On top of a welded pedestal stands the gear unit of a small swinging arm, under a sheet cover. Design the part that joins pedestal, gear unit and cover; 5 a year.

Datum: the middle of the pedestal's top. x to the right, y to the rear.

- Pedestal: steel tube, 120 mm in x and 100 mm in y, 3 mm wall.
- Gear unit: an upright plate 12 mm thick with two M5 threads in its lower edge, at (−20, −70) and (72, −70). It must be removable with the pedestal in place.
- Cover: inside it measures x −61.5 to 86.5 and y −118.5 to 124.5. It slips over this part with its left side open, and a separate sheet closes that side last. Both sides are held by M3 screws at y −100 and 105, 5 mm above datum.
- Cables and an air tube come up inside the pedestal, around (−20, 15), through an opening of at least 45 mm.
- The arm's peak torque is 33 N m about the y direction.

A flat plate does this. I laser-cut it from 10 mm S235, which welds straight to the pedestal and is thick enough for the cover's screws: an M3 thread in the middle of the edge has 3.5 mm of metal above and below.

The outline fills the cover, 148 × 242 mm, so the sides seat the cover directly. Front and rear stay 0.5 mm short of it.

The gear unit's holes lie at y −70, 20 mm outside the pedestal's wall, so its M5 screws go in from below with the pedestal standing. The arm's torque pulls on them, 92 mm apart, with 33 / 0.092 = 360 N. The right-hand hole also lies 12 mm past the pedestal's side, about 26 mm from the tube's rounded corner. Over that overhang the pull makes 9 N m, about 14 MPa on a 40 mm strip of plate.

A 50 mm hole at (−20, 15) opens fully into the tube and passes the lines. The edges are tumbled before welding and painting.

The model, in FreeCAD:

```python
"""Turn base."""

import FreeCAD as App
import Part
from FreeCAD import Vector


def both(half, middle=0):
    return (middle - half, middle + half)


PITCH = {3: 0.5, 4: 0.7, 5: 0.8, 6: 1, 8: 1.25, 12: 1.75, 16: 2}
CLEAR = {3: 3.4, 4: 4.5, 5: 5.5, 6: 6.6, 8: 9, 12: 14, 16: 18}
COVER_T = 1.5
TRUNK_HOLE = 50
GEAR_T = 12
GEAR_EDGE_XS = both(46)
TURN_X = (-63, 88)
TURN_Y = (-120, 126)
TURN_BASE_T = 10
TURN_AXIS = (26, -76, 157)
TURN_SCREW_YS = (-100, 105)
TURN_WAY, TURN_GEAR_HOLES = (-20, 15), [(TURN_AXIS[0] + x, TURN_AXIS[1] + GEAR_T / 2) for x in GEAR_EDGE_XS]
WAYS = {"+x": Vector(1, 0, 0), "-x": Vector(-1, 0, 0)}


def prism(span, u, v, radius):
    """A block with rounded corners, standing along z."""
    block = Part.makeBox(u[1] - u[0], v[1] - v[0], span[1] - span[0], Vector(u[0], v[0], span[0]))
    corners = [e for e in block.Edges if e.BoundBox.ZLength > (span[1] - span[0]) / 2]
    return block.makeFillet(radius, corners)


def holes(shape, span, d, points):
    for x, y in points:
        shape = shape.cut(Part.makeCylinder(d / 2, span[1] - span[0], Vector(x, y, span[0])))
    return shape


def blind(shape, places, d, depth):
    for point, way in places:
        shape = shape.cut(Part.makeCylinder(d / 2, depth, point, -way))
    return shape


def tapped(shape, places, size, depth):
    """Blind threads, with the core hole three pitches deeper."""
    shape = blind(shape, places, size, depth)
    return blind(shape, places, size - PITCH[size], depth + 3 * PITCH[size])


def turn_cover_seats(inset=0):
    """Points on the two side faces, each with the way its face looks."""
    sides = [(TURN_X[1] - inset, WAYS["+x"]), (TURN_X[0] + inset, WAYS["-x"])]
    return [(Vector(x, y, TURN_BASE_T / 2), way) for x, way in sides for y in TURN_SCREW_YS]


base = prism((0, TURN_BASE_T), (TURN_X[0] + COVER_T, TURN_X[1] - COVER_T), (TURN_Y[0] + 2, TURN_Y[1] - 2), 4)
base = holes(base, (0, TURN_BASE_T), TRUNK_HOLE, [TURN_WAY])
base = holes(base, (0, TURN_BASE_T), CLEAR[5], TURN_GEAR_HOLES)
base = tapped(base, turn_cover_seats(COVER_T), 3, 7.5)

result = base
Part.show(result)
```
